Children plug a toy drill with a hexagon shank, 3 mm across flats, into this socket at the front of a small gearbox, where it turns at 88 rpm with up to 4 mN·m. A round steel shaft of 2 mm drives it and ends 2.7 mm ahead of the inner face of the gearbox's front wall; the wall is 1.2 mm thick with a 5.8 mm hole, and a bearing rib stands 2.8 mm behind the same face. The socket has to be pushed on the shaft by hand, must not pull out with the drill, and is made 100,000 times a year for dry indoor use.

The socket grips a round shaft at one end and a hexagon shank at the other, at a low torque. Moulded ABS does both in one piece, with a core pin from each end.

A flange 7.2 mm across and 2.4 mm thick sits between the rib and the front wall with 0.2 mm to spare on each side. It can't pass the 5.8 mm hole, so pulling the drill doesn't draw the socket out. The nose in front is 5.6 mm across and runs free in that hole.

The shaft's bore is 5.3 mm deep. Its eight flats centre the shaft, and ribs on every other flat crush to hold it. A 0.9 mm web closes the bore and stops the shaft, which sets the depth by feel.

Beyond the web the 3 mm hexagon seat is 2.6 mm deep, so the whole socket is 8.8 mm long. The seat narrows inward to 2.9 mm and wedges the shank, a fit that has to be tested.

The model, in FreeCAD:

```python
"""Drill socket. Z = 0 is the flange's rear face, 2.6 mm behind the inner face of the gearbox's front wall; Z points forward, to the drill.

CASE_NOSE, DRILL_FROM and DRILL_SHAFT_END are places along the gearbox, which grow toward its rear:
the front wall's outer face, the flange's rear face and the shaft's rear end.
"""

from math import atan2, cos, degrees, hypot, pi, radians, sin, tan

import FreeCAD as App
import Part
from FreeCAD import Vector


def polar(length, angle):
    return length * cos(radians(angle)), length * sin(radians(angle))


DRAFT, LEAST_DRAFT = 1.0, 0.7
PLAY = 0.2  # moulded pivots and end float
TIGHT = 0.04  # bores on round steel shafts
CRUSH, RIB_W = 0.2, 0.5  # how far the ribs narrow the shaft's bore, on the diameter; a rib's width
LEAD_IN = 0.3
SHAFT_D = 2
SHAFT_L = 22
CASE_WALL = 1.2
CASE_NOSE = -40
DRILL_D, DRILL_FLANGE, DRILL_BORE, DRILL_FROM, DRILL_L = 5.6, 7.2, 3, -36.2, 8.8
DRILL_SHAFT_END, DRILL_WEB = -19.5, 0.9  # the shaft's rear end; the thickness of the web that its front end meets


def outline(points, z):
    """A closed wire from a list of corners, at height z."""
    corners = [Vector(x, y, z) for x, y in points]
    return Part.makePolygon(corners + corners[:1])


def pin(d, z0, z1, taper=0, tip=0):
    """A round pin, boss or hole of diameter d at z0; it narrows toward z1, and ends there in a chamfer."""
    end = d / 2 - (z1 - z0) * tan(radians(taper))
    crest = [(end, z1 - tip), (end - tip, z1)] if tip else [(end, z1)]
    corners = [Vector(x, 0, z) for x, z in [(0, z0), (d / 2, z0), *crest, (0, z1)]]
    profile = Part.Face(Part.makePolygon(corners + corners[:1]))
    return profile.revolve(Vector(0, 0, 0), Vector(0, 0, 1), 360)


def hexagon(across_flats):
    return [polar(across_flats / 2 / cos(pi / 6), 30 + 60 * k) for k in range(6)]


def ribbed(across_flats, sides):
    """A bore whose flats centre a shaft; every other flat has a rib that the shaft crushes."""
    points = []
    for k in range(sides):
        rib = [(across_flats / 2, -RIB_W / 2), ((across_flats - CRUSH) / 2, 0), (across_flats / 2, RIB_W / 2)]
        points += turned([*([] if k % 2 else rib), (across_flats / 2, across_flats / 2 * tan(pi / sides))], 360 * k / sides)
    return points


def lead_in(d, z):
    """The chamfer at a bore's mouth, d across at z."""
    return pin(d, z, z + min(d / 3, 0.6), 40)


def turned(points, angle):
    """An outline turned about the origin."""
    return [polar(hypot(x, y), degrees(atan2(y, x)) + angle) for x, y in points]


flange, floor = DRILL_FROM - CASE_NOSE - CASE_WALL - PLAY, DRILL_FROM - DRILL_SHAFT_END + SHAFT_L

socket = pin(DRILL_FLANGE, 0, flange)
socket = socket.fuse(pin(DRILL_D, flange, DRILL_L, LEAST_DRAFT, LEAD_IN)).removeSplitter()

drill_end = floor + DRILL_WEB
narrowed = DRILL_BORE - 2 * (DRILL_L - drill_end) * tan(radians(DRAFT))
drill_bore = Part.makeLoft([outline(hexagon(narrowed), drill_end), outline(hexagon(DRILL_BORE), DRILL_L)], True, True)
socket = socket.cut(drill_bore)

shaft_bore = Part.Face(outline(ribbed(SHAFT_D - TIGHT, 8), 0)).extrude(Vector(0, 0, floor))
socket = socket.cut(shaft_bore)
socket = socket.cut(lead_in(SHAFT_D + 2 * LEAD_IN, 0))

result = socket.removeSplitter()
Part.show(result)
```
